Rain must not creep under the roof cover of a drone's hub, which comes off now and then for service. The cover sits on a flat twelve-sided plate: six sides lie 177 mm from the centre and are 52.9 mm long, and between them six lie at 166.5 mm and are 131.2 mm long. A ledge in the cover overlaps the plate's outermost 3.2 mm all round and stops 2 mm above it, when six screws on a 148 mm radius have pulled the cover down on its hard seats. Design the seal for that gap; 50 a year.

The hard seats fix the gap at 2 mm, so the seal's thickness alone sets its squeeze. I take 3 mm closed-cell EPDM foam, pressed by a third; open cells would soak up the rain and let it through. That leaves 1 mm to take up an uneven ledge, and soft foam needs little force, so a light cover isn't bowed between its six screws.

The ring follows the plate's twelve sides and is 3.2 mm wide, the full width of the ledge. It is one closed piece, because a butt joint in a strip would be the first place to leak. The sheet is bought with a self-adhesive underside, which sticks the ring to the plate, flush with its edge: nothing else keeps so limp a ring under the ledge when the cover is taken off and put back.

It is laser-cut from flat sheet, which needs no die for 50 a year and cuts so narrow a ring without pulling it out of shape.

CAD program (CadQuery, mm):

```python
"""Cover gasket."""

import math
import cadquery as cq

ARMS, ARM_STEP = 6, 60
HUB_ARM_FACE, HUB_LONG_FACE = 177, 166.5
SEAL_W = 3.2
SEAL_T = 3


def turn(point, angle):
    """A point of the plan, turned about the origin."""
    c, s = math.cos(math.radians(angle)), math.sin(math.radians(angle))
    return (point[0] * c - point[1] * s, point[0] * s + point[1] * c)


def around(points, start=0, count=ARMS):
    return [turn(p, start + 360 / count * k) for k in range(count) for p in points]


def hub_outline(inset=0):
    arm, long = HUB_ARM_FACE - inset, HUB_LONG_FACE - inset
    half = 2 * (long - arm * math.cos(math.radians(ARM_STEP / 2)))
    return around([(arm, -half), (arm, half)])


gasket = (
    cq.Workplane("XY")
    .polyline(hub_outline()).close()
    .polyline(hub_outline(SEAL_W)).close()
    .extrude(SEAL_T)
)

result = gasket
```
